The free rollers of a toy car's mecanum wheels need a soft tread that grips wood and carpet.
- The tread sits on a hard polypropylene core, 27.8 mm long, 10.4 across near the middle and 10.0 at the ends, with a bead 11.4 across and 1.2 wide at mid-length. It must never slip on it.
- The roller's axis passes 25.8 mm from the wheel's axle, at 45 degrees to it. The wheel should roll on a circle of 34 mm radius.
- Fixed caps face the core's ends, 14.1 mm from the middle. The tread must not rub on them.
- Load: about 1.4 N when driving, up to 80 N in a landing.
- Quantity: 28 a car, 1,680,000 a year.

At this number nobody should stretch tyres over cores by hand. I mould a TPE straight over the core; the two materials bond, and the bead keys the tread lengthwise.

The shape follows from the rolling circle. At its middle the tread has a radius of 34 − 25.8 = 8.2 mm. Toward the ends the slanted axis moves away from the axle, so the tread thins to about 6.6 mm, a barrel that follows the circle. The seven rollers of a wheel don't quite close it: each follows it over about 36 of its 51 degrees, and between two of them the wheel sinks by about 0.3 mm, which a toy on wood and carpet can bear. The tread is 27.5 mm long, 0.15 short of the core at each end, so hard plastic meets the caps and not rubber.

For grip there are eight grooves on each side, up to 0.9 mm deep. They run lengthwise and stop at a plain band 2 mm wide in the middle. The mould parts at that band, and both halves pull off along the axis without slides.

The model, in CadQuery:

```python
"""Roller tyre."""

import math
import cadquery as cq

WHEEL_R = 34
ROLLER_OFFSET = 25.8
ROLLER_L = 27.5
GROOVES, GROOVE_W, GROOVE_R, BAND_W = 8, 1.7, 7.3, 2
CORE_D = 10.4
CORE_L = 27.8
BOTH = (-1, 1)


def core_skin():
    half, r = CORE_L / 2, CORE_D / 2
    return [(r - 0.2, -half), (r, -0.8), (r + 0.5, -0.6), (r + 0.5, 0.6), (r, 0.8), (r - 0.2, half)]


half = ROLLER_L / 2
end = math.sqrt(WHEEL_R**2 - half**2 / 2) - ROLLER_OFFSET - 0.16

section = (
    cq.Sketch()
    .arc((end, -half), (WHEEL_R - ROLLER_OFFSET, 0), (end, half))
    .segment((end, half), (0, half))
    .segment((0, half), (0, -half))
    .segment((0, -half), (end, -half))
    .assemble()
    .vertices(">X")
    .fillet(0.7)
)
tyre = cq.Workplane("XZ").placeSketch(section).revolve(360, (0, 0), (0, 1))

core = (
    cq.Workplane("XZ")
    .polyline([(0, -CORE_L / 2), *core_skin(), (0, CORE_L / 2)])
    .close()
    .revolve(360, (0, 0), (0, 1))
)
tyre = tyre.cut(core)

for way in BOTH:
    groove = (
        cq.Workplane("XY")
        .workplane(offset=way * BAND_W / 2)
        .polyline([
            (GROOVE_R, -GROOVE_W / 2 + 0.3),
            (9, -GROOVE_W / 2 - 0.4),
            (9, GROOVE_W / 2 + 0.4),
            (GROOVE_R, GROOVE_W / 2 - 0.3),
        ])
        .close()
        .extrude(way * (half - BAND_W / 2))
    )
    for k in range(GROOVES):
        tyre = tyre.cut(groove.rotate((0, 0, 0), (0, 0, 1), (k + 0.5) * 360 / GROOVES))

result = tyre
```
